- Joins a 135 g robot head to its neck. The head's pan servo hangs output down over a cup that the neck servo turns.
- Servo output: 24 teeth, 6.0 mm over the tips, 5.4 at the roots and 3.0 long, ending at a flat shoulder. Its screw has a 7 mm flange and a head 2 mm high.
- Cup: 7.3 mm deep, 15.8 mm across at the mouth, narrowing by 1° a side. One key inside, 1.1 mm high, widens from 2.0 mm at the mouth to 2.25 at the floor.
- On the cup's floor stands the neck's own screw head, 7 mm across and 2 mm high.
- Two M2 x 6 countersunk screws come through the cup's wall from opposite sides, a quarter turn from the key, 3 mm above the floor. Their tips end 3.7 mm from the axis. Undoing them must free the head.
- Floor to servo shoulder: 11 mm at most; the servo must clear the cup's rim.
- Load: 0.4 N m. 2,000 a year.

The part is a plug with a spline in one end. Glass-filled nylon can be moulded with the teeth in place, 0.02 mm tight for no backlash, and is strong enough to tap.

The plug is 9.2 mm long. It stands on the cup's floor and keeps the servo's shoulder 1.9 mm above the rim. It is 15.6 mm across at the servo and has the cup's own 1° of draft, so the play is 0.13 mm all round at any depth.

Both screw heads have to lie inside it. A 7.6 mm recess, 6 mm deep, opens toward the floor. The servo's screw clamps at its bottom and the neck's screw head enters its mouth, with 2 mm between the two.

The cross hole is drilled and tapped after moulding, 3 mm from the tip. The wall there gives each screw nearly 4 mm of thread, and the tips stop at the recess. A keyway with 0.1 mm of play on the key lines up the holes.

The model, in CadQuery:

```python
"""Pan horn. A plug on the pan servo's spline.
Drawn upside down: z = 0 bears on the servo's shoulder, and +z points down to the cup's floor, at z = PLUG_L."""

from math import cos, radians, sin
import cadquery as cq

LEAD_IN = 0.4
DRAFT = 1.0
M2 = 2.0
SPLINE_D, SPLINE_ROOT, SPLINE_L = 6.0, 5.4, 3.0
SPLINE_GRIP = 0.02  # a hub is so much tighter than the spline: it is pushed on by thumb, and has no backlash
HUB_L = SPLINE_L + 0.2
SEAT_D = 7.6
HS_TEETH = 24
NECK_HORN_D = 19.6
PLUG_D = 15.6
PLUG_L = 9.2
CROSS_SCREW_Z = 3.0
HORN_KEY = (2.0, 1.0)  # the key that lines up the cross holes: its width at the cup's mouth, and how far it reaches inside PLUG_D there


def from_above(z):
    """A workplane in (x, -y); it extrudes toward -z."""
    return cq.Workplane(cq.Plane(origin=(0, 0, z), xDir=(1, 0, 0), normal=(0, 0, -1)))


def spline(teeth, grip=0.0):
    """The serration of a servo output."""
    radii = ((SPLINE_D - grip) / 2, (SPLINE_ROOT - grip) / 2)
    return [(radii[k % 2] * cos(radians(180 * k / teeth)), radii[k % 2] * sin(radians(180 * k / teeth))) for k in range(2 * teeth)]


drilled = True

tip = PLUG_D / 2 - PLUG_L * sin(radians(DRAFT))
horn = (
    cq.Workplane("XZ")
    .polyline([(0, 0), (PLUG_D / 2, 0), (tip, PLUG_L - LEAD_IN), (tip - LEAD_IN, PLUG_L), (0, PLUG_L)])
    .close()
    .revolve(360, (0, 0, 0), (0, 1, 0))
)

cut = from_above(PLUG_L).circle(SEAT_D / 2).extrude(PLUG_L - HUB_L, taper=DRAFT)
keyway = (
    from_above(PLUG_L)
    .center(-PLUG_D / 2, 0)
    .rect(2 * HORN_KEY[1] + 0.6, HORN_KEY[0] + 0.35)
    .extrude(PLUG_L, taper=DRAFT)
)
horn = horn.cut(cut).cut(keyway)

# the hub's serration, with its lead-in
socket = cq.Workplane("XY").polyline(spline(HS_TEETH, SPLINE_GRIP)).close().extrude(HUB_L)
lead_in = (
    cq.Workplane("XZ")
    .polyline([(0, 0), (SPLINE_D / 2 + LEAD_IN / 2, 0), (SPLINE_ROOT / 2 - 0.1, LEAD_IN), (0, LEAD_IN)])
    .close()
    .revolve(360, (0, 0, 0), (0, 1, 0))
)
horn = horn.cut(socket).cut(lead_in)

if drilled:
    cross_holes = (
        cq.Workplane("XZ", origin=(0, 0, PLUG_L - CROSS_SCREW_Z))
        .circle(M2 / 2)
        .extrude(NECK_HORN_D, both=True)
    )
    horn = horn.cut(cross_holes)

result = horn
```
